We need the middle piece of a coupling that turns a cam from a hub whose axes may lie 0.3 mm apart. Take the piece's mid-plane as z = 0.

Above it the cam has a flat floor at z = 2.08 in a 42 mm recess. A slot along y, 8 mm wide and 3 mm deep, keeps its full width out to 18 mm radius and ends at 20.5 mm. Below, the hub's 36 mm flange begins at z = -2.08. Its slots along x are 8 mm wide, open outwards and 3 mm deep. The hub's 26 mm body passes through the middle.

Peak torque is 2.6 N m, reversing, at 3,000 rpm mean with one small stroke a turn, in grease. Play across each slot must stay at 0.02 mm, as it shows up as lost motion. Yearly need: 10,000.

The piece is a flat ring with two lugs on each face, the pairs 90 degrees apart. All of it can be formed along one axis, so it is pressed and sintered. Cutting lugs from solid on both faces would take far longer at 10,000 a year.

The 26.6 mm bore gives the hub its 0.3 mm each way. At 36 mm outside, the lugs' flanks stay within the full width of the cam's slot at full float. The body is 4 mm thick, which leaves 0.08 mm on each face. Lugs 2.5 mm high stay clear of the slot's bottom.

Each lug carries 2.6 / (2 x 0.0151) = 86 N, about 8 MPa on its flank. Sintering alone won't hold 0.02 mm of play, so the piece is hardened and the flanks are ground. The slots vary too, so each pair of lugs is ground to the class of its measured slots: 7.98 mm for slots of 8.00 mm. A groove of 0.5 mm radius beside each flank lets the wheel finish it down to the foot.

The model, in CadQuery:

```python
"""Oldham slider. Oldham slider about its middle: the hub's lugs lie along x, the cam's along y."""

import cadquery as cq

FLOAT = 0.3  # each way
SLIDER_D, SLIDER_THICKNESS, LUG_HEIGHT, LUG_RELIEF = 36, 4, 2.5, 0.5
SLOT_WIDTH = 8
LUG_PLAY = 0.02
LUG_WIDTH = SLOT_WIDTH - LUG_PLAY
HUB_D = 26
FLOAT_BORE = HUB_D + 2 * FLOAT
EDGE = 0.3

lug_tip = SLIDER_THICKNESS / 2 + LUG_HEIGHT
hub_lugs = (
    cq.Workplane("XY")
    .rect(2 * SLIDER_D, LUG_WIDTH)
    .extrude(-lug_tip)
    .edges("|X and <Z")
    .chamfer(EDGE)
)
cam_lugs = (
    cq.Workplane("XY")
    .rect(LUG_WIDTH, 2 * SLIDER_D)
    .extrude(lug_tip)
    .edges("|Y and >Z")
    .chamfer(EDGE)
)
profile = (
    cq.Workplane("XY")
    .box(2 * SLIDER_D, 2 * SLIDER_D, SLIDER_THICKNESS)
    .union(hub_lugs)
    .union(cam_lugs)
)
slider = (
    cq.Workplane("XY")
    .circle(SLIDER_D / 2)
    .circle(FLOAT_BORE / 2)
    .extrude(lug_tip, both=True)
    .intersect(profile)
)

relief_x = LUG_WIDTH / 2 + LUG_RELIEF
for plane, way in (("YZ", -1), ("XZ", 1)):
    z = way * SLIDER_THICKNESS / 2
    reliefs = (
        cq.Workplane(plane)
        .pushPoints([(-relief_x, z), (relief_x, z)])
        .circle(LUG_RELIEF)
        .extrude(SLIDER_D / 2, both=True)
    )
    slider = slider.cut(reliefs)

result = slider
```
